A light steel angle ties the two feet of a shop press together just above the floor. We need the piece that joins each end of this angle to a foot.

Take the floor as zero height and the post's centre line as the middle. The foot offers a flat upright face, 45 mm high. Two M12 bolts pass through it 15 mm either side of the middle, 30 mm up, with 24 mm washers and nuts on your side. The tie is 30 x 30 x 3 mm angle, joined square to your piece, with its heel up at 25 mm and its legs sloping down at 45 degrees. Diagonal braces leave you 48 mm either side of the middle, up to 50 mm high.

The pressing force doesn't come this way. The joint only keeps the feet in place when the press is dragged or knocked. The floor may be wet. We need 4,000 a year.

The joint needs a flat face to clamp and a flat face to weld to, so a plain plate does both. I cut it by laser from 4 mm S235, which welds easily and is thicker than the 3 mm angle it holds. The bolt holes come out of the same cut, so no drilling is needed.

It is 80 mm wide and runs from 2 to 45 mm above the floor. The 2 mm gap keeps its lower edge off an uneven floor, and the top ends level with the foot's face. The 24 mm washers reach up to 42 mm and out to 27 mm, so they lie fully on the plate. They pass the angle's upper faces at only 2 mm, and a 3 mm weld there would lift them, so the angle is welded to the plate along the inside of its legs only. The holes are 13.5 mm, normal clearance for M12, and leave 8 mm of plate above them. The corners are rounded to 3 mm so that they don't cut hands and the coating holds on them. It is powder coated once it is welded to the angle.

CAD program (FreeCAD, mm):

```python
"""End plate, drawn lying flat: x is measured from the post's centre line, y is the height above the floor, z the thickness."""

import FreeCAD as App
import Part
from FreeCAD import Vector

POST_D = 80
CLEAR = {6: 6.6, 8: 9, 10: 11, 12: 13.5, 16: 17.5}     # clearance holes, ISO 273 medium
BOLT_Y, BOLT_Z = 15, 30
END_H, END_T, END_R, END_Z = 43, 4, 3, 2

plate = Part.makeBox(POST_D, END_H, END_T, Vector(-POST_D / 2, END_Z, 0))
corners = [e for e in plate.Edges if e.BoundBox.ZLength > END_T / 2]
plate = plate.makeFillet(END_R, corners)

holes = [
    Part.makeCylinder(CLEAR[12] / 2, END_T + 2, Vector(x, BOLT_Z, -1))
    for x in (-BOLT_Y, BOLT_Y)
]

result = plate.cut(holes)
Part.show(result)
```
